The roof of a substation kiosk lifts off in one piece. Along each long side it needs an edge that closes the overhang, lets warm air out and keeps out rain and fingers (IP23). Fans blow into the roof space; about 1000 m³/h should leave through each side.

Sizes in mm, from the kiosk's centre and the roof's underside:
- The wall's top rail, on which the roof rests, reaches from 1000 to 1050 out.
- The roof skin ends 1155 out, where its underside is 58 up. It rises inward at 6 degrees.
- Ceiling sheets, ending 950 out, lie on top of the part.
- Gable sheets close the ends, 3996 apart inside.
- M12 roof bolts pass at ±1000 along, 965 out.
- One 15.9 locating pin is welded in at 1815 along, 965 out.

For transport nothing may stand more than 1275 out. Yearly quantity: 240.

A single folded sheet makes soffit, fascia and skin support, so no lengthwise seam faces the weather below the roof edge. It is 1.9 mm DC01, 3996 mm long, laser cut, bent and painted once the roof is welded.

The soffit reaches from 920 to 1155 mm out. It rests on the wall's rail and gives the ceiling sheets a 30 mm lap. The fascia is 58 high, and a 30 mm lip, bent to the 6 degree slope, carries the edge of the skin.

Air leaves through 86 slots of 60 x 10 mm. They face down and start 23 mm outside the wall, so falling rain does not enter. At 10 mm wide they stop the 12 mm test finger. Their area is 0.052 m², so 1000 m³/h leaves at 0.28 / 0.052 = 5.4 m/s; flow and spray are to be tested.

Two 13.5 mm holes pass the roof bolts, and a 16.1 mm hole seats the locating pin.

The model, in CadQuery:

```python
"""Eave."""

from math import cos, radians, sin, tan
import cadquery as cq

SKIN_T = 1.9
EAVE_BEND_R = 6
CLEAR = {4: 4.5, 5: 5.5, 6: 6.6, 8: 9, 10: 11, 12: 13.5, 16: 17.5}  # clearance hole for each thread
LENGTH, WIDTH, SET_BACK = 3800, 2100, 10
WALL_X, WALL_Y = LENGTH / 2 - SET_BACK, WIDTH / 2 - SET_BACK
RAIL_FOOT_V = 40
ROOF_PIN_IN = 35
ROOF_PIN_D = 15.875
ROOF_BOLT_Y = 965
ROOF_PIN_AT = (WALL_X - RAIL_FOOT_V - ROOF_PIN_IN, WALL_Y - RAIL_FOOT_V - ROOF_PIN_IN)  # the roof's second pin is in the other eave, turned half round
ROOF_L = 4000
ROOF_W = 2310
FASCIA_H = 58
ROOF_PITCH = 6
RIDGE_H = FASCIA_H + ROOF_W / 2 * tan(radians(ROOF_PITCH))
BAY_L = 1000
SOFFIT_Y = 920
EAVE_LIP = 30
SOFFIT_SLOT, SOFFIT_SLOT_PITCH, SOFFIT_SLOT_IN = (60, 10), 45, 52


def roof_height(y):
    """The underside of the skin."""
    return RIDGE_H - abs(y) * tan(radians(ROOF_PITCH))


def bends(*corners):
    """Selects the long edges that run through the corners of the section."""
    first, second = (cq.selectors.NearestToPointSelector((0, y, z)) for y, z in corners)
    return first + second


edge = ROOF_W / 2
pitch = radians(ROOF_PITCH)
lip = edge - EAVE_LIP
length = ROOF_L - 2 * SKIN_T

# Section of bent sheet: the outer face, then the inner face on the way back
outer = [(SOFFIT_Y, 0), (edge, 0), (edge, FASCIA_H), (lip, roof_height(lip))]
inner = [
    (lip - SKIN_T * sin(pitch), roof_height(lip) - SKIN_T * cos(pitch)),
    (edge - SKIN_T, roof_height(edge - SKIN_T) - SKIN_T / cos(pitch)),
    (edge - SKIN_T, SKIN_T),
    (SOFFIT_Y, SKIN_T),
]

part = (
    cq.Workplane("YZ")
    .workplane(offset=-length / 2)
    .polyline(outer + inner)
    .close()
    .extrude(length)
    .edges(bends(*inner[1:3]))
    .fillet(EAVE_BEND_R)
    .edges(bends(*outer[1:3]))
    .fillet(EAVE_BEND_R + SKIN_T)
)

# Soffit slots
part = (
    part.copyWorkplane(cq.Workplane("XY", origin=(0, edge - SOFFIT_SLOT_IN, 0)))
    .rarray(SOFFIT_SLOT_PITCH, 1, 86, 1)
    .rect(SOFFIT_SLOT[1], SOFFIT_SLOT[0])
    .cutBlind(SKIN_T)
)

# Roof pin and roof bolts
part = (
    part.copyWorkplane(cq.Workplane("XY"))
    .pushPoints([ROOF_PIN_AT])
    .circle((ROOF_PIN_D + 0.2) / 2)
    .cutBlind(SKIN_T)
    .copyWorkplane(cq.Workplane("XY"))
    .pushPoints([(-BAY_L, ROOF_BOLT_Y), (BAY_L, ROOF_BOLT_Y)])
    .circle(CLEAR[12] / 2)
    .cutBlind(SKIN_T)
)

result = part
```
